An 8 mm cable harness runs down the axis of a robot's turning head, through a hollow gear whose input spins at 2,000 rpm, and it twists there as the head turns through 340°. We need a guard, fixed to the head, that keeps the harness off everything that spins. Measured down from the top of the head's floor, the floor has a 27 mm hole with two M3 threads on a 37 mm circle; the spinning bore is 29 mm, narrows to 28.5 mm at a pulley and ends with screw heads 65.5 mm down, and a fixed 32 mm hole begins at 68 mm; on the floor, screws that must stay reachable begin 30 mm from the axis, the place is dry at 15 to 40 °C, and 200 guards are needed yearly.

The harness rubs on this part at every turn of the head, so it is made of acetal, which is slippery and doesn't scrape cable jackets. At 200 a year it is turned from rod, with no tool to pay for.

The tube is 26.9 mm outside. That slips into the floor's 27 mm hole and runs 0.8 mm clear of the pulley's 28.5 mm bore, the tightest spinning place. A bore of 22 mm leaves a wall of 2.45 mm and gives the 8 mm harness room to twist freely.

It reaches 72 mm below the floor. The last spinning part ends at 65.5 mm and the fixed hole starts at 68 mm, so the tube's end stands 4 mm inside metal that doesn't spin. A shorter tube ending among the screw heads would leave them bare to the cables.

Both mouths are bevelled, 2 mm at the top and 1 mm at the bottom, so that no sharp edge bears on the harness. The flange, 46 × 3 mm, takes two M3 screws and stays inside the ring of gear screws.

The model, in FreeCAD:

```python
"""Cable tube."""

import math
import FreeCAD as App
import Part
from FreeCAD import Vector

CLEARANCE = {2: 2.4, 2.5: 2.9, 3: 3.4, 4: 4.5, 5: 5.5, 6: 6.6}
GUARD_D, GUARD_BORE, GUARD_L, GUARD_FLANGE_D, GUARD_FLANGE_T = 27, 22, 72, 46, 3


def polar(radius, angle, centre=(0, 0)):
    return centre[0] + radius * math.cos(math.radians(angle)), centre[1] + radius * math.sin(math.radians(angle))


def bolt_circle(pcd, count, start=0, centre=(0, 0)):
    return [polar(pcd / 2, start + k * 360 / count, centre) for k in range(count)]


GUARD_HOLES = bolt_circle(37, 2, 90)


def disc(d, z0, z1, at=((0, 0),)):
    return [Part.makeCylinder(d / 2, z1 - z0, Vector(x, y, z0)) for x, y in at]


def turned(profile):
    """Revolves (diameter, z) corners about Z."""
    points = [Vector(d / 2, 0, z) for d, z in profile]
    section = Part.Face(Part.makePolygon(points + points[:1]))
    return section.revolve(Vector(0, 0, 0), Vector(0, 0, 1), 360)


tube = GUARD_D - 0.1
guard = turned([(GUARD_BORE + 2, -GUARD_L), (tube, -GUARD_L), (tube, 0), (GUARD_FLANGE_D, 0), (GUARD_FLANGE_D, GUARD_FLANGE_T),
                (GUARD_BORE + 4, GUARD_FLANGE_T), (GUARD_BORE, GUARD_FLANGE_T - 2), (GUARD_BORE, 1 - GUARD_L)])
guard = guard.cut(disc(CLEARANCE[3], 0, GUARD_FLANGE_T, GUARD_HOLES))

result = guard
Part.show(result)
```
